A small gripper has to be held in a 10 mm split clamp, 12 mm deep, and this part joins the two. Taking the gripper's flat base (23 x 15 mm) as datum, there is a centring bore 11 H9 in its middle, free for 1.5 mm, and M3 threads 5.5 deep at (-9, -4.25) and (9, 4.25) for cap screws put in from below; two 4 mm round switches also slide up into the base at (-9.1, 0.8) and (9.1, -0.8), and their leads run down to the frame. It must be light, stand a 100 N knock sideways at the jaw tips, 53 mm above the base, and be made 3,000 times a year.

The shape is a wide flange on a thin shank, so turning it from bar would waste most of the metal. It is die-cast in A380, then turned where it must fit: the spigot and the shank.

The spigot is 10.92 across and 1.2 high, so it stays 0.3 short of whatever lies beyond the free depth. The shank is 10 mm and ends 21 below the base, which leaves 14 mm of plain length under the screw heads for the clamp.

A tapered core, 6 mm at its mouth, keeps the shank's wall between 2 and 2.8 mm and saves weight. With the clamp on the lowest 12 mm, the knock bends the shank at the clamp's edge to 100 x 62 / 91 mm³ = 68 MPa, which the alloy bears.

The flange is 2.3 thick, with a rib, a hub and screw seats that all end 3.4 under its face. Two 4.4 mm holes let the switches through beside the shank.

CAD program (CadQuery, mm):

```python
"""Adapter."""

import math
import cadquery as cq

LEAD = 0.3  # lead-in chamfers and broken edges
BASE_HOLES = [(-9, -4.25), (9, 4.25)]  # on a diagonal
SWITCH_SLOTS = [(-9.1, 0.8), (9.1, -0.8)]  # one for open and one for gripped, each clear of its base thread
MOUTH_D = 11
ADAPTER_H = 21
FLANGE_W, FLANGE_D, FLANGE_T = 26, 17.6, 2.3
FLANGE_CORNER, FLANGE_EDGE, FLANGE_DRAFT = 1, 0.5, 2
RIB_ROOT, RIB_CREST, SEAT_DEPTH = 10.6, 5.6, 3.4  # rib, hub and screw seats all end this far under the face
RIB_BLEND = 2
HUB_D, SEAT_D, PAD_SLOPE = 12.2, 5.8, 0.3
SHANK_D, SHANK_END, SHANK_ROOT = 10, 0.5, 0.4  # 10 h9, for a 10 mm split clamp
SPIGOT_D, SPIGOT_H = MOUTH_D - 0.08, 1.2
CORE_D, CORE_DEPTH, CORE_DRAFT, CORE_TIP = 6, 20, 2.2, 1  # the shank is cored from above
CLEARANCE_D = 3.4
SWITCH_WAY_D = 4.4  # under each C-slot: the switch goes in from below, and its lead runs down the shank

# flange, with a rib under it from front to back
profile = (
    cq.Workplane("XZ")
    .polyline([
        (-FLANGE_W, 0),
        (-FLANGE_W, -FLANGE_T),
        (-RIB_ROOT / 2, -FLANGE_T),
        (-RIB_CREST / 2, -SEAT_DEPTH),
        (RIB_CREST / 2, -SEAT_DEPTH),
        (RIB_ROOT / 2, -FLANGE_T),
        (FLANGE_W, -FLANGE_T),
        (FLANGE_W, 0),
    ])
    .close()
    .extrude(FLANGE_D, both=True)
    .edges("|Y")
    .filter(lambda edge: abs(edge.Center().x) < RIB_ROOT)
    .fillet(RIB_BLEND)
)
# drafted from the parting line just under its face, and rounded
flare = 2 * FLANGE_EDGE * math.tan(math.radians(FLANGE_DRAFT))
outline = (
    cq.Workplane("XY")
    .rect(FLANGE_W + flare, FLANGE_D + flare)
    .extrude(-ADAPTER_H, taper=FLANGE_DRAFT)
)
adapter = profile.intersect(outline)
adapter = adapter.edges().filter(lambda edge: abs(edge.tangentAt(0.5).z) > 0.9).fillet(FLANGE_CORNER)
adapter = (
    adapter.edges()
    .filter(lambda edge: abs(edge.tangentAt(0.5).z) < 0.9)
    .filter(lambda edge: abs(edge.Center().y) > 1 or abs(edge.Center().x) > RIB_ROOT)
    .fillet(FLANGE_EDGE)
)

# hub, and a web through it that ends in both screw seats
hub = cq.Solid.makeCone(
    HUB_D / 2, HUB_D / 2 + PAD_SLOPE, SEAT_DEPTH - FLANGE_T, pnt=cq.Vector(0, 0, -SEAT_DEPTH)
)
seat_x, seat_y = BASE_HOLES[1]
web_d = SEAT_D + 2 * PAD_SLOPE
web = (
    cq.Workplane("XY", origin=(0, 0, -FLANGE_T))
    .slot2D(2 * math.hypot(seat_x, seat_y) + web_d, web_d, math.degrees(math.atan2(seat_y, seat_x)))
    .extrude(FLANGE_T - SEAT_DEPTH, taper=math.degrees(math.atan2(PAD_SLOPE, SEAT_DEPTH - FLANGE_T)))
)
adapter = adapter.union(cq.Workplane(obj=hub)).union(web)

# shank and centring spigot
shank = (
    cq.Workplane("XY", origin=(0, 0, -ADAPTER_H))
    .circle(SHANK_D / 2)
    .extrude(ADAPTER_H - SEAT_DEPTH)
    .faces("<Z")
    .edges()
    .chamfer(SHANK_END)
)
adapter = (
    adapter.union(shank)
    .edges("%CIRCLE")
    .filter(lambda edge: abs(edge.radius() - SHANK_D / 2) < 0.01)
    .edges(">Z")
    .fillet(SHANK_ROOT)
)
spigot = cq.Workplane("XY").circle(SPIGOT_D / 2).extrude(SPIGOT_H).faces(">Z").edges().chamfer(LEAD)
adapter = adapter.union(spigot)

# core
core = cq.Solid.makeCone(
    CORE_D / 2 - CORE_DEPTH * math.tan(math.radians(CORE_DRAFT)),
    CORE_D / 2,
    CORE_DEPTH,
    pnt=cq.Vector(0, 0, SPIGOT_H - CORE_DEPTH),
)
adapter = adapter.cut(cq.Workplane(obj=core).faces("<Z").edges().fillet(CORE_TIP))

result = (
    adapter.copyWorkplane(cq.Workplane("XY"))
    .pushPoints(BASE_HOLES)
    .hole(CLEARANCE_D)
    .pushPoints(SWITCH_SLOTS)
    .hole(SWITCH_WAY_D)
)
```
